Design the jaw that stays still on a pair of locking pliers. With the moving jaw, it must hold hexagons of 10 to 24 mm across flats, often with worn corners, and pipe up to 26.7 mm.

Take the moving jaw's pivot as datum, x rearward, y up (mm). That jaw's rounded, toothed nose presses the work upward with 2,000 N. It stands at (−77, 11) on the smallest work and (−76, −17) on a 28 mm round. Its shank rises to about y = −3, and its lug needs 11 mm of radius clear round the pivot.

Your part is fixed in a steel channel with a 6.3 mm gap. The channel's walls begin at x = −31, and its roof is half-round across the gap, with a crown that slopes from y = 17 there to y = 15 at x = −7. A 5 mm rivet passes through at (−21.5, 6.5), and the joint is also brazed.

The gripping end must enter a 10 mm gap and be at least 45 HRC. We make 20,000 a year.

Worn corners rule out bearing on corners. A 60° V takes two alternate flats of a hexagon, and the nose takes the third. Each face of the V then carries the full 2,000 N.

I forge it in 42CrMo4 and harden it to 53 HRC once it is brazed into the channel, since the heat of brazing would soften it again. The dies part in the middle plane, with 5° of draft, and the teeth are broached at 2.1 mm pitch while the steel is still soft. The rows are 21 mm long on the beak and 25 mm on the other face, so 26.7 mm pipe lands on teeth. So does a 10 mm hexagon: its flats begin 10 / √3 = 5.8 mm from where the two lines of crests meet, and both rows reach to within 5.2 mm of there. With rows one tooth shorter and the V's point 0.9 mm shallower, unbroached metal would stand up to 0.5 mm proud of the tooth crests, and any hexagon under 13 mm would meet it with its corners first. At its present depth, the point also lets the cutters run out into its radius without leaving a sharp notch.

The hook is 9 mm thick at the teeth, inside the 10 mm gap. The tang is forged thicker and ground to 6.2 mm, which leaves 0.05 mm a side for braze; forging alone can't hold that gap. With a 28 mm round, the beak's root sees about 2,000 × 19 / (6.2 × 9.3² / 6) = 425 MPa. The V's point has a 3 mm radius, since a sharp corner there would raise that stress.

The model, in FreeCAD:

```python
"""Fixed jaw."""

import math

import FreeCAD as App
import Part
from FreeCAD import Vector

JAW_RIVET = (-21.5, 6.5)
PLATE = 6
PAD = 9
SIDE_PLAY, BRAZE_GAP = 0.15, 0.05  # a side
TANG_PLATE = PLATE + 2 * (SIDE_PLAY - BRAZE_GAP)
DRAFT, STEP_DRAFT, EDGE_R, STEP_R = 5, 35, 0.8, 1.5
PANEL, PANEL_DEPTH = [(-7, -3.5, 1.5), (7, -3.5, 1.5), (7, 3.5, 1.5), (-7, 3.5, 1.5)], 0.6
FIXED_PANEL = (-43, 7, 0)
TANG = [(-26, -2, 20), (-16, 0.5, 5), (-7, 13, 2)]
FIXED_JAW = [*TANG, (-40, 16, 40), (-51.5, 16.2, 6), (-65, 35, 9), (-79, 35.3, 11), (-87.8, 21, 35), (-91.8, 5.5, 2.5), (-87.5, 3.5, 2), (-72.1, 26.6, 3), (-59, -2.3, 4)]
FIXED_WEB = [(-55.5, -6, 0), (-51, 3, 8), (-64, 30, 5), (-78.5, 31.5, 6), (-86, 20, 25), (-95, 7, 0), (-95, 45, 0), (0, 45, 0), (0, -6, 0)]
TOOTH_PITCH, TOOTH_DEPTH, TOOTH_LAND = 2.1, 0.9, 0.3
HOOK_TEETH, BEAK_TEETH = ((-69.9, 21.9), -65, 12), ((-86.5, 5.6), 55.5, 10)  # where the row starts, its angle, and its gaps
FLUSH_HOLE = 5


def outline(points, z, grow=0):
    """A closed line through (x, y, corner radius) points at height z, grown outwards."""
    corners = [Vector(x, y, z) for x, y, _ in points]
    following = corners[1:] + corners[:1]
    previous = corners[-1:] + corners[:-1]
    area = sum(a.cross(b).z for a, b in zip(corners, following))
    up = Vector(0, 0, math.copysign(1, area))

    bends = []
    for before, corner, after, (_, _, radius) in zip(previous, corners, following, points):
        normal_in = (corner - before).normalize().cross(up)
        normal_out = (after - corner).normalize().cross(up)
        mitre = (normal_in + normal_out) * (1 / (1 + normal_in.dot(normal_out)))
        if radius:
            # signed radius: positive on outer corners, negative on inner ones
            bend = math.copysign(radius, normal_in.cross(normal_out).dot(up))
            centre = corner - mitre * bend
            bends.append([centre + n * (bend + grow) for n in (normal_in, mitre.normalize(), normal_out)])
        else:
            bends.append([corner + mitre * grow])

    edges = []
    for last, bend in zip(bends[-1:] + bends[:-1], bends):
        edges.append(Part.LineSegment(last[-1], bend[0]).toShape())
        if len(bend) == 3:
            edges.append(Part.Arc(*bend).toShape())
    return Part.Wire(edges)


def drafted(points, z, height, draft):
    """A prism on an outline at height z, which narrows upwards by the draft angle."""
    grow = -height * math.tan(math.radians(draft))
    return Part.makeLoft([outline(points, z), outline(points, z + height, grow)], True, True)


def relief(points, thickness):
    """The step that thins a forging within an outline to a thickness."""
    step = drafted(points, thickness / 2, PAD / 2, -STEP_DRAFT)
    bottom = min(step.Faces, key=lambda f: f.CenterOfMass.z)
    return step.makeFillet(STEP_R, bottom.Edges)


def is_flank(face):
    box = face.BoundBox
    return box.ZMin < 0.1 < box.ZMax


def forging(shape, web, plate, panel):
    """A jaw as forged, but with its tang at the ground thickness. The dies part at z = 0."""
    jaw = drafted(shape, 0, PAD / 2, DRAFT).cut(relief(web, plate))
    rim = [e for f in jaw.Faces if is_flank(f) for e in f.Edges if e.BoundBox.ZMin > 0.1]
    jaw = jaw.makeFillet(EDGE_R, rim)
    jaw = jaw.cut(relief(PANEL, PLATE - 2 * PANEL_DEPTH).translated(Vector(*panel)))
    return jaw.fuse(jaw.mirror(Vector(0, 0, 0), Vector(0, 0, 1)))


def serration(start, angle, gaps):
    """The cutter for a row of teeth."""
    gap = [(TOOTH_LAND / 2, 0), (TOOTH_PITCH / 2, TOOTH_DEPTH), (TOOTH_PITCH - TOOTH_LAND / 2, 0)]
    # the far end is short, so that the beak's cutter doesn't nick the V's point
    back = [(gaps * TOOTH_PITCH + 1, -2), (gaps // 2 * TOOTH_PITCH, -4), (-2, -2)]
    teeth = [(i * TOOTH_PITCH + x, y) for i in range(gaps) for x, y in gap]
    points = [Vector(x, y, -PAD) for x, y in back + teeth]
    cutter = Part.Face(Part.makePolygon(points + points[:1])).extrude(Vector(0, 0, 2 * PAD))
    return cutter.rotated(Vector(0, 0, 0), Vector(0, 0, 1), angle).translated(Vector(*start, 0))


jaw = forging(FIXED_JAW, FIXED_WEB, TANG_PLATE, FIXED_PANEL)
for row in (HOOK_TEETH, BEAK_TEETH):
    jaw = jaw.cut(serration(*row))
rivet_hole = Part.makeCylinder(FLUSH_HOLE / 2, 2 * PAD, Vector(*JAW_RIVET, -PAD))

result = jaw.cut(rivet_hole)
Part.show(result)
```
